Where people refill a small belt feeder, hands and tubs scuff the painted wall plate behind the belt. Cover that area with something that can be changed when it looks worn.

Origin at the shelf rim's left end, x to the right, z up. The wall plate runs from x = -4 to 372 and up to z = 141. It has four M8 threads, at x = 12 and 130, z = 106 and 129. The shelf's rim is at z = 0. The belt's lane lies between x = 47 and 120. Two side plates, at x = 41 to 47 up to z = 117 and at x = 120 to 126 up to z = 111, end 10 mm in front of the wall; cover, washers and screw heads must all stay behind them. There is no load but knocks. 100 a year.

Depth decides the thickness. An M8 washer and a low button head take 1.6 + 4.4 = 6 mm of the 10 mm available. A 3 mm sheet makes 9 mm and leaves 1 mm free. Backed by the wall plate all over, 3 mm of aluminium doesn't dent from a tub.

The plate spans x = 0 to 150 and z = 2 to 139. That covers the lane with some 30 mm or more on either side, clears the shelf's rim by 2 mm and stays inside the wall plate's edges. Corners are rounded to 3 mm for the hands that work there. Three 9 mm holes match three of the threads. The fourth thread, at x = 130, z = 106, stays empty behind the cover. A screw there can't be drawn out past the right side plate: its 14 mm head reaches 3 mm behind the plate and has only 1 mm to back out, so that plate would have to come off whenever the cover is changed. The other three screws clear both side plates and are enough against knocks, and with them out the cover lifts out upward.

It is cut flat by laser from 6061-T6 and powder-coated black, on which rubbed marks show less.

CAD program (CadQuery, mm):

```python
"""Face plate, drawn lying flat: Y is the height above the shelf's rim, and Z runs from the wall plate to the front."""

import cadquery as cq

FACE_PLATE_X, FACE_PLATE_Z, FACE_PLATE_THICK = (0, 150), (2, 139), 3
FACE_SCREWS = ((12, 129), (12, 106), (130, 129))      # none at (130, 106): a side plate would keep that screw in
CLEARANCE = {2.5: 2.9, 3: 3.4, 4: 4.5, 5: 5.5, 6: 6.6, 8: 9}

result = (
    cq.Workplane("XY")
    .moveTo(sum(FACE_PLATE_X) / 2, sum(FACE_PLATE_Z) / 2)
    .rect(FACE_PLATE_X[1] - FACE_PLATE_X[0], FACE_PLATE_Z[1] - FACE_PLATE_Z[0])
    .extrude(FACE_PLATE_THICK)
    .edges("|Z")
    .fillet(3)
    .cut(
        cq.Workplane("XY")
        .pushPoints(FACE_SCREWS)
        .circle(CLEARANCE[8] / 2)
        .extrude(FACE_PLATE_THICK)
    )
)
```
